One short pivot pin is wanted for two places on a roll transporter, four in each, so 480 a year. In the axle bridges it sits in an 8 mm plate and turns slightly in a bush whose flange begins 0.2 mm beyond. In the lifting jacks it sits in a 10 mm plate, with the bush's flange 0.5 mm beyond, and swings through 90 degrees under up to 10 kN. Plates are reamed to 16 mm, and the holes are chamfered 0.5 mm on both sides. The dry, PTFE-lined bushes have a 16.02 mm bore and are 12 mm long with their flange. Each plate has two M4 threads, 13.5 mm either side of the hole. The pin can be reached from one side only, in linty air.

The jack's 10 kN decides. The load acts about 7 mm beyond the plate, so the pin bends with 70 N m. On a 16 mm shank (402 mm³) that is about 175 MPa, which suits C45.

The shank is 22 mm long. From the 10 mm plate it reaches 10.5 mm past the bush's flange, nearly its full depth; from the 8 mm plate it covers the whole bush. One length serves both.

A 40 x 4 mm flange with two countersunk M4 screws holds the pin from the one side that can be reached, and stops it from turning, so all movement stays in the bush. The screw heads lie flush.

The pin is turned from bar. Its journal is induction hardened and ground to 15.96 mm, since a dry liner needs a hard, smooth partner. A 0.5 mm fillet under the flange eases the corner.

CAD program (FreeCAD, mm):

```python
"""Bridge pin."""

import FreeCAD as App
import Part
from FreeCAD import Vector

PIN_D, PIN_PLAY, PIN_FLANGE_D, PIN_FLANGE_T, PIN_SCREW_R = 16, 0.04, 40, 4, 13.5
PIN_L = 22
PIN_FILLET = 0.5
CLEAR = {3: 3.4, 4: 4.5, 5: 5.5, 6: 6.6, 8: 9, 10: 11, 12: 13.5}  # ISO 273 clearance holes


def turned(outside, edge=0.5):
    """A turned piece. outside is steps of (diameter, from, to); edge is the chamfer on each outer corner."""
    steps = [Part.makeCylinder(d / 2, top - bottom, Vector(0, 0, bottom)) for d, bottom, top in outside]
    piece = steps[0].multiFuse(steps[1:]).removeSplitter()
    corners = []
    for e in piece.Edges:
        if isinstance(e.Curve, Part.Circle):
            z, r = e.Curve.Center.z, e.Curve.Radius
            # an inner corner lies on the end face of a wider step
            if not any(r < d / 2 - 1e-6 and bottom - 1e-6 < z < top + 1e-6 for d, bottom, top in outside):
                corners.append(e)
    return piece.makeChamfer(edge, corners)


def sunk(points, size, z):
    """Holes for ISO 10642 countersunk screws, down from height z through the flange."""
    r, head_r = CLEAR[size] / 2, 1.12 * size
    holes = []
    for x, y in points:
        holes.append(Part.makeCylinder(r, PIN_FLANGE_T + 2, Vector(x, y, z - PIN_FLANGE_T - 1)))
        # 90 degree countersink, carried 1 mm above the face
        holes.append(Part.makeCone(r, head_r + 1, head_r + 1 - r, Vector(x, y, z - (head_r - r))))
    return holes


PIN_SCREWS = [(0, -PIN_SCREW_R), (0, PIN_SCREW_R)]
length = PIN_L

pin = turned([(PIN_D - PIN_PLAY, -length, 0), (PIN_FLANGE_D, 0, PIN_FLANGE_T)])
circles = [e for e in pin.Edges if isinstance(e.Curve, Part.Circle) and abs(e.Curve.Center.z) < 1e-6]
pin = pin.makeFillet(PIN_FILLET, [min(circles, key=lambda e: e.Curve.Radius)])
for hole in sunk(PIN_SCREWS, 4, PIN_FLANGE_T):
    pin = pin.cut(hole)

result = pin.removeSplitter()
Part.show(result)
```
